Each leg of a small gallery sculpture is a pair of upright plates with a round foot rod sliding between them. This part ties the plates together and guides the rod. Ten are needed a year.

Measured from the rod's axis:
- The plates are cut from 5 mm cast acrylic, which measures 4.5 to 5.5 mm. Their outer faces lie 12 mm to either side whatever the sheet, and their inner faces 7 mm if it is a true 5 mm.
- Each plate has a window 15.2 mm wide and 5.2 mm high, centred on the axis. Its height can still follow the sheet that this part is cut from.
- The plates are 25 mm wide here, and nothing may stand out past their edges or outer faces.
- The rod is 4 mm in diameter, and must slide by hand for levelling. A screw in another spacer of the leg then locks it, and that spacer takes the foot's load.
- Cross bolts elsewhere pull the plates together, so the part must hold their distance.
- Load: at worst the sculpture's 5.4 N on one foot. Indoors, in full view.

All the interfaces lie in one plane, so a flat piece laser-cut from 5 mm clear acrylic does the job. At a true 5 mm, its thickness fills the window's height with 0.2 mm of play.

Cast sheet may measure 4.5 to 5.5 mm, though, and above 5.2 mm it won't enter the window. So measure the clear sheet before the plates are cut, and make their windows 0.2 mm higher than it. Measure the plates' sheet too, and enter its thickness as THICK before this part is cut: the width between the shoulders follows, and the tabs stay flush. With 4.5 mm plates and the sizes below, they would stand out by 0.5 mm on each side.

The body is 25 x 14 mm. Its long edges are the shoulders that keep the plates 14 mm apart, with 4.9 mm of bearing on each side of a window. The tabs are 15 mm wide and reach 24 mm over both, so they end flush with the plates' outer faces. Their corners have a 0.6 mm radius to lead them into the windows.

The hole is 4.2 mm, which lets the 4 mm rod slide. Clear sheet keeps the rod visible inside the leg.

CAD program (build123d, mm):

```python
"""Leg spacer."""

from build123d import *

THICK = 5
PLAY = 0.2  # of the rod in its hole
LEG_W = 24  # over both plates, whatever the sheet
LEG_GAP = LEG_W - 2 * THICK
LEG_OUT = LEG_W / 2
BLOCK_W = 25
TAB_W = 15
FOOT_ROD_D = 4


def round_corners(sketch, radius, *points):
    fillet([sketch.vertices().sort_by_distance((*p, 0))[0] for p in points], radius)


def spacer_outline():
    with BuildSketch() as outline:
        Rectangle(BLOCK_W, LEG_GAP)
        Rectangle(TAB_W, 2 * LEG_OUT)
        round_corners(outline, 0.6, *[(sx * TAB_W / 2, sy * LEG_OUT) for sx in (-1, 1) for sy in (-1, 1)])  # lead-ins
        Circle((FOOT_ROD_D + PLAY) / 2, mode=Mode.SUBTRACT)
    return outline.sketch


with BuildPart() as spacer:
    extrude(spacer_outline(), amount=THICK)

result = spacer.part
```
